- Job: to show eight orange slashes, flush with the black cover over a mower's left wheel.
- The cover is 2.5 mm thick and curved. Datum: x outward from the mower's middle, y back from the wheel axis, in mm.
- Its slots are about 5.0 wide, and narrow by about a degree a side toward the top. Their centre lines run from (144, -66) to (132, -49); (143, -51) to (127, -30); (142, -36) to (126, -16); (142, -21) to (126, -2); (142, -6) to (126, 12); (142, 8) to (128, 23); (141, 22) to (131, 33); (141, 36) to (135, 42).
- Behind the cover a ledge reaches outward to about x = 137 at the front slot, 125 in the middle and 136 at the rear. Where the slots meet this ledge, they are cut through it too.
- It carries no load, but sees full sun and rain, and must not rattle or fall out.
- 30,000 a year.

Eight loose bars would be slow to fit, so I join them with a strip behind the cover and make one piece. Moulding in coloured ASA gives a colour that goes right through and lasts in the sun, with no paint to mask.

The strip is 1.6 mm thick and follows the cover's curve, with 0.1 mm left for adhesive. It lies between x = 136.5 and 146, under the outer ends of the bars, and is cut back where the ledge comes close. The inner ends of the longer bars stand free in their slots, which is enough for a part without load.

Each bar is about 4.6 mm wide, so it has 0.2 mm on each side of its slot, and it rises through the cover to end flush with the skin. The bars narrow by about a degree a side toward the top. That lets them leave the mould, and helps all eight find their slots at once.

The model, in CadQuery:

```python
"""Left trim."""

import math
import cadquery as cq

HOOD_LEVELS = [(145, -315, 205, 181, 11, 33), (190, -283, 173, 172, 14, 30), (235, -240, 133, 143, 16, 27), (280, -179, 81, 78, 19, 24)]
HOOD_TOP = HOOD_LEVELS[-1][0]
HOOD_WALL = 2.5
LEDGE_ROOT = 2.5
SEAM_GAP = 0.4
SEAM_LINE = [(-310, 155), (-262, 158), (-205, 166), (-160, 178), (-110, 196), (-68, 211), (-25, 222), (10, 224), (50, 220), (90, 208), (130, 190), (165, 174), (195, 164)]  # (y, z)
CUT_CENTRE = cq.Vector(0, -50, -60)  # the sides of every cutter point at it
GREY_LINE = [(0, -272, 203), (10, -272, 202), (18, -275, 199), (22, -281, 191), (23, -288, 181), (25, -293, 174), (32, -294, 172), (55, -288, 172), (85, -273, 173), (109, -254, 176),
             (128, -228, 179), (142, -195, 186), (149, -160, 197), (149, -118, 214), (144, -88, 228), (134, -63, 242), (126, -46, 251), (122, -24, 255), (122, 10, 255), (127, 31, 248),
             (135, 47, 239), (139, 64, 230), (132, 93, 220), (108, 129, 206), (62, 159, 194), (0, 172, 191)]  # (x, y, z) along the seam that the ledge follows
SLASHES = [((144, -66), (132, -49)), ((143, -51), (127, -30)), ((142, -36), (126, -16)), ((142, -21), (126, -2)), ((142, -6), (126, 12)), ((142, 8), (128, 23)), ((141, 22), (131, 33)), ((141, 36), (135, 42))]
SLASH_W = 4.6
TRIM_BACK = (136.5, 146, -73, 42)  # x and y limits of the strip behind the slashes
GLUE_GAP = 0.1


def all_round(half):
    """A symmetric outline from its left half, which starts and ends on the centre line."""
    return [*half, *((-p[0], *p[1:]) for p in half[-2:0:-1])]


def along(table, x):
    """The value at x of a fair curve through the table's (x, value) rows."""
    k = min(max(sum(row[0] <= x for row in table) - 1, 0), len(table) - 2)
    rate = lambda i: (table[min(i + 1, len(table) - 1)][1] - table[max(i - 1, 0)][1]) / (table[min(i + 1, len(table) - 1)][0] - table[max(i - 1, 0)][0])
    (x0, a), (x1, b) = table[k:k + 2]
    t, h = (x - x0) / (x1 - x0), x1 - x0
    return (1 + 2 * t) * (1 - t) ** 2 * a + t * (1 - t) ** 2 * h * rate(k) + t * t * (3 - 2 * t) * b + t * t * (t - 1) * h * rate(k + 1)


def closed_curve(points, steps):
    """A closed fair curve that starts square to the centre line."""
    start = (points[1] - points[-1]) * (0.5 / steps[1])
    return cq.Edge.makeSpline(points, tangents=[start, start], periodic=True, parameters=steps, scale=False)._geomAdaptor()


def arcs(points, steps=None, parts=8):
    """A closed fair curve through the points, in so many parts."""
    steps = steps or list(range(len(points) + 1))
    curve, marks, closed = closed_curve(points, steps), [len(points) * k // parts for k in range(parts + 1)], [*points, points[0]]
    return [
        cq.Edge.makeSpline(closed[a:b + 1], tangents=[cq.Vector(curve.DN(steps[k], 1)) for k in (a, b)], parameters=steps[a:b + 1], scale=False)
        for a, b in zip(marks, marks[1:])
    ]


def loop(points, steps=None, parts=8):
    return cq.Wire.assembleEdges(arcs(points, steps, parts))


def level(points, z, size=1.0):
    """The ring seen from above, laid flat at z and scaled about the middle of the body."""
    return [cq.Vector(p.x * size, CUT_CENTRE.y + (p.y - CUT_CENTRE.y) * size, z) for p in points]


def stack(*runs):
    """A solid lofted through runs of rings: smooth within a run, creased from one run to the next. The first and last rings are flat."""
    faces = [face for run in runs if len(run) > 1 for face in cq.Solid.makeLoft([loop(points) for points in run]).Faces()]
    faces += [cq.Face.makeRuledSurface(*pair) for p, q in zip(runs, runs[1:]) for pair in zip(arcs(p[-1]), arcs(q[0]))]
    ends = [cq.Face.makeFromWires(loop(points)) for points in (runs[0][0], runs[-1][-1])]
    return cq.Solid.makeSolid(cq.Shell.makeShell([ends[0], *faces, ends[1]]))


def turns(count):
    """Angles round the body, from the nose over the left side."""
    return [2 * math.pi * k / count for k in range(count)]


def normal(surface, t, v):
    return (surface(t + 0.002, v) - surface(t - 0.002, v)).cross(surface(t, v + 0.002) - surface(t, v - 0.002)).normalized()


def hood_point(t, z):
    shares = [math.prod((z - other[0]) / (row[0] - other[0]) for other in HOOD_LEVELS if other is not row) for row in HOOD_LEVELS]
    nose, tail, half, egg, full = (sum(s * row[i] for s, row in zip(shares, HOOD_LEVELS)) for i in range(1, 6))
    back = -math.cos(t)
    return cq.Vector(half * math.sin(t) * (1 + egg / 100 * back + full / 100 * back ** 2), (nose + tail + (tail - nose) * back) / 2, z)


def seam_z(t):
    z = SEAM_LINE[0][1]
    for _ in range(12):
        z = along(SEAM_LINE, hood_point(t, z).y)
    return z


def under_skin(t, z, depth):
    return hood_point(t, z) - normal(hood_point, t, z) * depth


def hood_rings(depth, rise=SEAM_GAP / 2):
    """The hood's surface at a depth under the skin, from the seam to the top."""
    starts = [(t, seam_z(t) + rise) for t in turns(40)]
    return [[under_skin(t, z + (HOOD_TOP - z) * k / 6, depth) for t, z in starts] for k in range(7)]


def hood_lid(rings, depth):
    return [level(rings[-1], HOOD_TOP + 12 - depth, 0.6)]


def hood_layer(outer, inner):
    """The hood between two depths under its skin."""
    a, b = hood_rings(outer), hood_rings(inner)
    return cq.Workplane(obj=stack(hood_lid(a, outer), a[::-1], b, hood_lid(b, inner)))


def widened(points, by):
    """A ring on the hood, moved along the skin away from the top."""
    ways = [(b - a).cross(p - CUT_CENTRE).normalized() for a, p, b in zip([points[-1], *points], points, [*points[1:], points[0]])]
    return [p + way * by for p, way in zip(points, ways)]


def spaced(line):
    """A line's points all round, and its curve's parameter at each."""
    points, steps = [cq.Vector(*p) for p in all_round(line)], [0]
    for a, b in zip(points, [*points[1:], points[0]]):
        steps.append(steps[-1] + (b - a).Length ** 0.7)
    return points, steps


def cutter(line, by=0.0):
    """All that lies inside a line on the hood, widened by so much; its sides point at CUT_CENTRE."""
    points, steps = spaced(line)
    flat = lambda z: [CUT_CENTRE + (p - CUT_CENTRE) * ((z - CUT_CENTRE.z) / (p.z - CUT_CENTRE.z)) for p in widened(points, by)]
    return cq.Workplane(obj=cq.Solid.makeLoft([loop(flat(z), steps, 10) for z in (120, 310)], True))


def slash(ends):
    (x0, y0), (x1, y1) = ends
    run = cq.Vector(x1 - x0, y1 - y0, 0)
    bottom, top = (
        cq.Sketch().rect(run.Length + 2 * more, SLASH_W + 2 * more).vertices().fillet(1 + more)
        for more in (0.4, -0.4)
    )
    return (
        cq.Workplane(cq.Plane(((x0 + x1) / 2, (y0 + y1) / 2, 220), run, (0, 0, 1)))
        .placeSketch(bottom, top.moved(cq.Location(cq.Vector(0, 0, 40))))
        .loft(ruled=True)
    )


def make_left_trim():
    x0, x1, y0, y1 = TRIM_BACK
    strip = (
        cq.Workplane("XY", origin=((x0 + x1) / 2, (y0 + y1) / 2, 205))
        .rect(x1 - x0, y1 - y0)
        .extrude(50)
        .edges("|Z")
        .fillet(2)
    )
    back = hood_layer(HOOD_WALL + GLUE_GAP, 4.2).intersect(strip).cut(cutter(GREY_LINE, LEDGE_ROOT + 1))
    bars = cq.Compound.makeCompound([slash(ends).val() for ends in SLASHES])
    return back.union(hood_layer(0, 3.6).intersect(cq.Workplane(obj=bars)))


result = make_left_trim()
```
